On a linear axis made 1,200 times a year, this piece joins up to 5 kg of tooling to guide and ball nut under 269 N of thrust and 1,800 N against a bumper, while a fixed cover (y ±24, z 47 to 56) runs right through it above base walls that stand 50 apart and end at z 40. From mid-length, centre plane and bed, two guide blocks 40 wide lie below with tops at z 22 and centres at x ±22.5, each with four M3 threads at 15 x 28 and a grease port at x ±4, y −16; the 24 mm nut, 40 long, enters from −x at z 36, with four M4 screws on a 32 mm circle, 30° off level, and a grease groove at x −22.5. Tooling uses M5 at x ±17 and ±30, y ±38, M4 at x ±30, y ±28.5, and 5 mm dowels at x 0, y ±28.5 and ±38, no higher than z 70; a sensor flag takes two M3, 48 apart at z 57, and greasing is from the side.

The cover passes through the part, so the natural blank is a hollow extrusion: an 80 mm slice of 6063-T6 is a closed ring in one piece. Its arms are 5 mm high in the 7 mm slot, 1 mm clear above and below. At rest, half the payload on each M5 row bends them to about 1 MPa; the stop against a bumper is far harder and is to be tested.

The table is 86 mm wide and its lands lie at z 62. The middle is 1 mm lower, so on top only the lands are milled. M5 threads go through the 10 mm wings.

The nut is piloted in a bore 41 mm deep. The blocks' screws sit at z 25 and are reached through 6 mm holes from the top, once the cover is drawn out. A key passes beside the nut, but the four screws next to it come out only once the nut is removed.

Three grease drillings run through one arm, to the nut and to each block. Under their M3 threads 1 mm of wall remains, and in the arm 1.25 mm above and below each drilling.

CAD program (build123d, mm):

```python
"""Saddle."""

import math
from build123d import *

PITCH = {2.5: 0.45, 3: 0.5, 4: 0.7, 5: 0.8}
CLEAR = {2.5: 2.7, 3: 3.4, 4: 4.5}
RUN_OUT = 2  # pitches that a blind hole is drilled past its thread
REAM_STOCK, REAM_ROOM = 0.2, 0.7  # a dowel hole is drilled so much smaller and deeper
LEAD_IN, EDGE = 0.5, 0.3  # chamfers at bores and spigots, and at small holes
DIE_R = 0.5  # corners of the extrusions
AXIS_Z = 36  # ball screw above the floor
BASE_H = 40
SEAT_Z = 8
SIDE_PLAY = 0.3  # opposite a datum shoulder
COVER_W, COVER_TOP, CROWN = 48, 56, 2
COVER_UNDER, COVER_FLAT, COVER_EAVES = 53, 36, 51.5  # its underside
LIP_Z, LIP_T = 47, 3.5  # the lips' thickness
BLOCK_W = 40
BLOCK_H = 14
BLOCK_PITCH = 45
BLOCK_BX = 15
BLOCK_BY = 28
BLOCK_TOP = SEAT_Z + BLOCK_H
BLOCK_SCREWS = [(a * BLOCK_PITCH / 2 + b * BLOCK_BX / 2, c * BLOCK_BY / 2) for c in (-1, 1) for a in (-1, 1) for b in (-1, 1)]
CBORE = {3: 6, 4: 8}
PORT_X = 18.5
PORT_Y = -16
PORT_D = 2
SADDLE_L, SADDLE_W, SADDLE_TOP = 80, 86, 62
BRIDGE_W, BRIDGE_DROP, WING_T = 41, 1, 10
GAP = 1  # to cover and base
CORE_W, RISER_Y, RISER_FILLET, KEEL = 46, 33, 2, 2
TUNNEL_FLAT = 28
SCREW_WAY, NUT_BORE_DEEP = 16, 41  # the nut's g6 body is piloted in an H7 bore
BLOCK_SCREW_Z = 25  # seat of the heads; they lie under the nut, and the key passes beside it
OUTER_ROW, INNER_ROW = 38, 28.5
TOOL_M5 = [(x, y) for y in (-OUTER_ROW, OUTER_ROW) for x in (-30, -17, 17, 30)]
TOOL_M4 = [(x, y) for y in (-INNER_ROW, INNER_ROW) for x in (-30, 30)]
TOOL_DOWELS = [(0, y) for y in (-OUTER_ROW, -INNER_ROW, INNER_ROW, OUTER_ROW)]
TOOL_THREAD, TOOL_DOWEL_D, TOOL_DOWEL_DEEP = 12, 5, 5
FLAG_PITCH, FLAG_Z, FLAG_THREAD = 48, 57, 6
GREASE_Z, GREASE_D, GREASE_THREAD = 43.5, 2.5, 5
NUT_GREASE_X = -22.5
PORTS = [(side * (BLOCK_PITCH / 2 - PORT_X), PORT_Y) for side in (-1, 1)]
GREASE_WAYS = [(NUT_GREASE_X, RISER_Y - SCREW_WAY / 4), *[(x, RISER_Y + y + GREASE_D / 2) for x, y in PORTS]]  # x, depth
NUT_D = 24
NUT_PCD, NUT_ANGLE, NUT_THREAD = 32, 30, 8  # its threads run out into the first counterbores
NUT_SCREWS = [(a * NUT_PCD / 2 * math.cos(math.radians(NUT_ANGLE)), b * NUT_PCD / 2 * math.sin(math.radians(NUT_ANGLE))) for a in (-1, 1) for b in (-1, 1)]
HIGH = (Align.CENTER, Align.CENTER, Align.MAX)
TO_MINUS_X = (0, -90, 0)
TO_Y = (-90, 0, 0)
TO_MINUS_Y = (90, 0, 0)
DOWN = (180, 0, 0)


def both_sides(half):
    """A closed outline from its half at +y."""
    return [*half, *[(-y, z) for y, z in reversed(half)]]


def bore(d, depth, lead_in=0.0):
    """Cuts a flat-ended hole down from each current location."""
    Cylinder(d / 2, depth, align=HIGH, mode=Mode.SUBTRACT)
    if lead_in:
        Cone(d / 2, d / 2 + lead_in, lead_in, align=HIGH, mode=Mode.SUBTRACT)


def tapped(d, depth):
    """Cuts a blind thread, and the core hole under it."""
    bore(d, depth)
    bore(d - PITCH[d], depth + RUN_OUT * PITCH[d])


def reamed(d, depth):
    """Cuts a blind dowel hole, and the pilot hole under it."""
    bore(d, depth, EDGE)
    bore(d - REAM_STOCK, depth + REAM_ROOM)


def saddle_section(stock=0.0):
    """One hollow profile: the core on the guide blocks, an arm through each slot, and the table over the cover. stock lies on the faces that are milled."""
    core, wing, under, top = CORE_W / 2, SADDLE_W / 2, SADDLE_TOP - WING_T, SADDLE_TOP + stock
    outside, inside, floor = COVER_W / 2 + GAP, COVER_W / 2 - LIP_T - GAP, LIP_Z - GAP
    with BuildSketch() as section:
        Polygon(*both_sides([(BLOCK_W / 2 - GAP, BLOCK_TOP - stock), (BLOCK_W / 2 - GAP, BLOCK_TOP - KEEL), (core, BLOCK_TOP - KEEL), (core, BASE_H + GAP), (RISER_Y, BASE_H + GAP),
                             (RISER_Y, under - RISER_FILLET), (RISER_Y + RISER_FILLET, under), (wing, under), (wing, top), (BRIDGE_W / 2, top), (BRIDGE_W / 2, SADDLE_TOP - BRIDGE_DROP)]), align=None)
        Polygon(*both_sides([(COVER_FLAT / 2 - GAP / 2, COVER_UNDER - GAP), (inside, COVER_EAVES - GAP), (inside, floor), (outside, floor),
                             (outside, COVER_TOP - CROWN + GAP), (TUNNEL_FLAT / 2, COVER_TOP + GAP)]), align=None, mode=Mode.SUBTRACT)
        fillet([v for v in section.vertices() if BLOCK_TOP < v.Y < SADDLE_TOP - BRIDGE_DROP], DIE_R)
        with Locations((0, AXIS_Z)):
            Circle(SCREW_WAY / 2, mode=Mode.SUBTRACT)
    return section.sketch


with BuildPart() as saddle:
    extrude(Plane.YZ * saddle_section(), amount=SADDLE_L / 2, both=True)
    with BuildSketch(Plane.YZ):  # seat of the guide blocks, with a lead-in on each shoulder; the one at -y is their datum
        side = (BLOCK_W + SIDE_PLAY) / 2
        with Locations((SIDE_PLAY / 2, BLOCK_TOP - KEEL)):
            Polygon(*both_sides([(side + LEAD_IN, 0), (side, LEAD_IN), (side, KEEL)]), align=None)
    extrude(amount=SADDLE_L / 2, both=True, mode=Mode.SUBTRACT)
    with Locations(*[(x, y, SADDLE_TOP) for x, y in BLOCK_SCREWS]):
        CounterBoreHole(CLEAR[3] / 2, CBORE[3] / 2, SADDLE_TOP - BLOCK_SCREW_Z)
    with Locations(*[(x, y, SADDLE_TOP) for x, y in TOOL_M5]):
        bore(5, WING_T)
    with Locations(*[(x, y, SADDLE_TOP) for x, y in TOOL_M4]):
        tapped(4, TOOL_THREAD)
    with Locations(*[(x, y, SADDLE_TOP) for x, y in TOOL_DOWELS]):
        reamed(TOOL_DOWEL_D, TOOL_DOWEL_DEEP)
    with Locations(*[Location((x, side * SADDLE_W / 2, FLAG_Z), way) for side, way in ((-1, TO_MINUS_Y), (1, TO_Y)) for x in (-FLAG_PITCH / 2, FLAG_PITCH / 2)]):
        tapped(3, FLAG_THREAD)
    with Locations(Location((-SADDLE_L / 2, 0, AXIS_Z), TO_MINUS_X)):
        bore(NUT_D, NUT_BORE_DEEP, LEAD_IN)
    with Locations(*[Location((-SADDLE_L / 2, y, AXIS_Z + z), TO_MINUS_X) for y, z in NUT_SCREWS]):
        bore(4, NUT_THREAD)
    for x, depth in GREASE_WAYS:
        with Locations(Location((x, -RISER_Y, GREASE_Z), TO_MINUS_Y)):
            bore(3, GREASE_THREAD)
            bore(GREASE_D, depth)
    with Locations(*[Location((x, y, BLOCK_TOP), DOWN) for x, y in PORTS]):
        bore(PORT_D, GREASE_Z - BLOCK_TOP)

result = saddle.part
```
